Please design the fixed core of a drone's outrunner motor: it holds the stator and both shaft bearings. Heights are from the roof it stands on.

- Roof: x from -85 to 52, y ±36, with a 34 mm pilot hole, four 4.5 mm holes at (±17.3, ±17.3) for M4 screws from below, and a 19 mm hole for the phase leads at x = -40.
- Stator: bore 36 mm, from 21 to 41 mm. Its coils reach 4 mm lower.
- Two 6001 bearings (28 × 12 × 8 mm), at 4 to 12 mm and 37 to 45 mm. The shaft pulls the lower one upward with up to 260 N. The upper one must float on a 1 mm wave spring beneath it.
- Bell: 108 mm outside, its rim 5.5 mm up.
- Motor torque: 9 N m at peak.

Rain gets in under the bell and has to get out. Four per craft, 1,200 a year.

Bearings and stator need one common axis, so this is a lathe part in 6061, turned from both ends and then drilled in a jig.

The lower bearing is pressed into a 27.99 mm seat from below, against a shoulder with a 24.5 mm bore. The 260 N pull goes straight into that shoulder. The upper seat is 28.01 mm, so its bearing can slide on the spring.

Outside, a 35.95 mm post takes the stator, which is bonded and stands on a 40 mm shoulder. At 9 N m the bond sees 500 N on 2,262 mm², or 0.22 MPa.

The foot is a flange 108 mm across and 3.5 mm thick, 2 mm below the bell's rim, so water can leave through the gap. A hub 58 mm across and 7 mm thick gives the M4 threads their depth. Seven 19 mm holes surround it, 45° apart. One passes the leads, and the two at the sides open 13.5 mm past the roof for air and water. The four diagonal ones reach only 1.8 mm past it. There is none at x = 40, where the roof would close it. An eighth hole there would save about 3 g, but it would be a cup 3.5 mm deep that keeps about 1 ml of rain.

The model, in build123d:

```python
"""Motor base. z = 0 lies 57 mm below the roof that it stands on."""

import math
from collections import namedtuple
from build123d import *

SIDES = (-1, 1)
LEAD_IN = 0.5
Wave = namedtuple("Wave", "outside bore sheet high")  # a wave spring at its working height
Z_ROOF = 57
BELL_D = 108
BASE_T, BASE_HUB_D, BASE_HUB_T, BASE_PILOT_D, BASE_PILOT_H, BASE_SCREW_R = 3.5, 58, 7, 34, 2, 24.5
PHASE_X, PHASE_D, BASE_VENTS = -40, 19, 7
STATOR_BORE = 36
STATOR_SEAT_D = 40
Z_STATOR = 78
BEARING_D = 28
BEARING_W = 8
BEARING_SHOULDER = 24.5
Z_BEARINGS = (61, 94)
TIGHT_SEAT = BEARING_D - 0.01
SLIDING_SEAT = BEARING_D + 0.01
BEARING_WAVE = Wave(27.4, 22, 0.3, 1)  # 1.8 high when free, so it presses with 25 N
Z_PRELOAD = Z_BEARINGS[1] - BEARING_WAVE.high
Z_POST = Z_BEARINGS[1] + BEARING_W


def outline(points):
    """A face through the points, looking up whichever way they run."""
    area = sum(a[0] * b[1] - a[1] * b[0] for a, b in zip(points, points[1:] + points[:1]))
    return Face(Wire.make_polygon(points if area > 0 else points[::-1]))


def turned(profile):
    """The solid of revolution about z through (diameter, z) points."""
    with BuildPart() as part:
        with BuildSketch(Plane.XZ):
            add(outline([(d / 2, z) for d, z in profile]))
        revolve(axis=Axis.Z)
    return part.part


def square(pitch):
    return [(a * pitch / 2, b * pitch / 2) for a in SIDES for b in SIDES]


BASE_SCREWS = square(BASE_SCREW_R * math.sqrt(2))
BASE_POST = [(STATOR_BORE - 0.05 - 2 * LEAD_IN, Z_POST), (STATOR_BORE - 0.05, Z_POST - LEAD_IN), (STATOR_BORE - 0.05, Z_STATOR), (STATOR_SEAT_D, Z_STATOR),
             (STATOR_SEAT_D, Z_ROOF + BASE_HUB_T), (BASE_HUB_D, Z_ROOF + BASE_HUB_T), (BASE_HUB_D, Z_ROOF + BASE_T), (BELL_D, Z_ROOF + BASE_T)]
BASE_FOOT = [(BELL_D, Z_ROOF), (BASE_PILOT_D - 0.08, Z_ROOF), (BASE_PILOT_D - 0.08, Z_ROOF - BASE_PILOT_H + LEAD_IN), (BASE_PILOT_D - 0.08 - 2 * LEAD_IN, Z_ROOF - BASE_PILOT_H)]
LOWER_SEAT = [(BEARING_D + 2 * LEAD_IN, Z_ROOF - BASE_PILOT_H), (TIGHT_SEAT, Z_ROOF - BASE_PILOT_H + LEAD_IN),
              (TIGHT_SEAT, Z_BEARINGS[0] + BEARING_W), (BEARING_SHOULDER, Z_BEARINGS[0] + BEARING_W)]
UPPER_SEAT = [(BEARING_D + 2 * LEAD_IN, Z_POST), (SLIDING_SEAT, Z_POST - LEAD_IN), (SLIDING_SEAT, Z_PRELOAD), (BEARING_SHOULDER, Z_PRELOAD)]

with BuildPart() as base:
    add(turned(BASE_POST + BASE_FOOT + LOWER_SEAT + UPPER_SEAT[::-1]))
    with Locations(*BASE_SCREWS):
        Hole(2)
    with PolarLocations(-PHASE_X, BASE_VENTS, 45, 45 * BASE_VENTS):  # one for the phase leads at -x, six for cooling air and as drains; none at +x, where the roof would close it
        Hole(PHASE_D / 2)

result = base.part
```
